Inside a motor's holding brake, a disc is clamped between a spring-loaded plate and a fixed one. You are designing the carrier in its middle.

Two bought lining rings, 27 mm outside, 22 inside and 0.8 thick, are bonded to it, one on each side. With both on, the assembly must measure 3.0 mm. Heights count from the spring-loaded plate's face. The carrier turns with a steel hub on the shaft, 14 mm square with 2 mm corner radii, that begins at 0.6 mm and runs on to 7.2 mm. The disc must slide freely along the hub, with no more than 0.8° of rotational play. It is dropped on from the hub's far end by hand, with that spring-loaded side leading.

The linings pass up to 0.72 N m. The surroundings reach about 130 °C, and only the linings may touch the plates as they wear. 20,000 a year.

Heat and a bonded joint rule out a soft thermoplastic. The carrier is hot-pressed bakelite, which stays stiff at 130 °C and weighs little more than a gram. It is pressed with stock to spare; then the two lining seats are turned parallel, because any error there would go straight into the brake's air gap.

The seats stand 1.4 mm apart, so two 0.8 mm linings make 3.0. Between them the middle is thicker, 2.6 mm. Its 21.9 mm rim centres the rings for bonding, and its faces stay 0.2 mm below the linings, so wear does not bring them onto the plates at once.

The hole is milled to 14.06 mm square. That 0.06 mm lets the disc slide and gives 0.7° of play. Its corner radius of 1.7 mm is smaller than the hub's, so the flats carry the load: 720 / (4 x 5) = 36 N near each corner. A 0.5 mm chamfer on the leading side helps the disc find the hub.

The model, in FreeCAD:

```python
"""Friction disc."""

import FreeCAD as App
import Part
from FreeCAD import Vector

LEAD_IN = 0.3
FRICTION_D, FRICTION_T, FRICTION_RELIEF = 27, 3, 0.2  # with both linings
LINING_ID, LINING_T, LINING_PLAY = 22, 0.8, 0.1
SQUARE = 14
SQUARE_PLAY = 0.06
SQUARE_HOLE_ROUND, SQUARE_LEAD_IN = 1.7, 0.5


def turned(*profile):
    """A profile of (radius, z), revolved about z."""
    points = [Vector(r, 0, z) for r, z in profile]
    section = Part.Face(Part.makePolygon(points + points[:1]))
    return section.revolve(Vector(0, 0, 0), Vector(0, 0, 1), 360)


def friction_disc(stock=0):
    """The carrier of the two linings, which its thick middle centres; z = 0 is the spring-loaded plate's face."""
    r, pilot = FRICTION_D / 2, (LINING_ID - LINING_PLAY) / 2 + stock
    low, seat, hole = FRICTION_RELIEF, LINING_T - stock, SQUARE + SQUARE_PLAY - 2 * stock
    half = [(0, low), (pilot - LEAD_IN, low), (pilot, low + LEAD_IN), (pilot, seat), (r, seat)]
    disc = turned(*half, *[(x, FRICTION_T - z) for x, z in reversed(half)])
    square = Part.makeBox(hole, hole, FRICTION_T, Vector(-hole / 2, -hole / 2, 0))
    corners = [e for e in square.Edges if e.BoundBox.ZLength > FRICTION_T / 2]
    return disc.cut(square.makeFillet(SQUARE_HOLE_ROUND - stock, corners))


disc = friction_disc()
# the square hole's edges on the lower face; the rim there is far longer
mouth = [
    e for e in disc.Edges
    if e.Length < SQUARE and all(abs(v.Z - FRICTION_RELIEF) < 1e-4 for v in e.Vertexes)
]
result = disc.makeChamfer(SQUARE_LEAD_IN, mouth)
Part.show(result)
```
